Design a contact spring that earths a sliding steel tray to a metal face 0.3 mm away, nominally. It is used seven times per tray, so 700,000 a year.

It mounts without tools or fasteners on sheet 0.8 ± 0.06 mm thick. Take the edge of a slot as datum: the slot is 6.4 long and 1.2 wide, and lies on the far side of that edge. A second opening of the same size, at least 0.8 deep, is centred 9.4 mm from the edge, on the near side. The other face slides over the spring at every swap, in either direction, so no end may catch. The spring must also recover after being pressed nearly flat in handling. Service is indoors, at 5 to 35 °C.

A gap of 0.3 mm needs a spring that stands higher than that but can go flat. I use an arch of 0.08 mm phosphor bronze, 6 wide, about 0.7 high, with a crest radius of 9 so that the other face rides over it.

One end is a clip round the slot's edge. Its root is 0.92 wide inside, which clears the thickest sheet of 0.86. The jaw slopes in to about 0.69 at its tip and so grips even the thinnest, 0.74.

The other end dips 0.5 into the second opening. It cannot catch there, and it is free to move along as the arch flattens.

The piece is stamped and formed in a progressive die, across the strip's grain. The clip's bends have inside radii of 0.16, two thicknesses, to avoid cracking.

The part in FreeCAD (millimetres):

```python
"""EMI finger."""

import math

import FreeCAD as App
import Part
from FreeCAD import Vector

SHEET = 0.8
FINGER_T, FINGER_W, FINGER_RADII = 0.08, 6, (0.16, 0.16, 2, 9, 0.3)
CLIP_THROAT = SHEET + 0.12  # the clip's root clears the sheet; its jaw slopes in behind it and grips with its tip
FINGER_SECTION = [(1.2, 0.03 - SHEET), (-0.25, -FINGER_T - CLIP_THROAT), (-0.25, 0), (0.4, 0), (4.6, 0.87), (9, 0), (9.4, -0.5)]


def folded(points, thickness, radii):
    """The section of a bent sheet, from the corners of its middle line and the inside radii."""
    points = [Vector(0, y, z) for y, z in points]
    runs = [(q - p).normalize() for p, q in zip(points, points[1:])]
    sides = [Vector(0, -d.z, d.y) * (thickness / 2) for d in runs]

    # the start, middle and end of each bend, on both faces of the sheet
    left, right = [], []
    for i, r in enumerate(radii):
        corner = points[i + 1]
        half = runs[i].getAngle(runs[i + 1]) / 2
        setback = (r + thickness / 2) * math.tan(half)
        start = corner - runs[i] * setback
        end = corner + runs[i + 1] * setback
        inward = (runs[i + 1] - runs[i]).normalize()
        center = corner + inward * ((r + thickness / 2) / math.cos(half))

        a, b = start + sides[i], end + sides[i + 1]
        left.append((a, center - inward * (a - center).Length, b))
        a, b = end - sides[i + 1], start - sides[i]
        right.append((a, center - inward * (a - center).Length, b))

    first, last = points[0] + sides[0], points[-1] + sides[-1]
    tip, root = points[-1] - sides[-1], points[0] - sides[0]

    edges = []
    for begin, bends, finish in ((first, left, last), (tip, right[::-1], root)):
        at = begin
        for a, middle, b in bends:
            edges.append(Part.LineSegment(at, a).toShape())
            edges.append(Part.Arc(a, middle, b).toShape())
            at = b
        edges.append(Part.LineSegment(at, finish).toShape())
        edges.append(Part.LineSegment(finish, tip if finish is last else first).toShape())
    return Part.Face(Part.Wire(edges))


section = folded(FINGER_SECTION, FINGER_T, FINGER_RADII)
finger = section.translated(Vector(-FINGER_W / 2, 0, 0)).extrude(Vector(FINGER_W, 0, 0))

result = finger
Part.show(result)
```
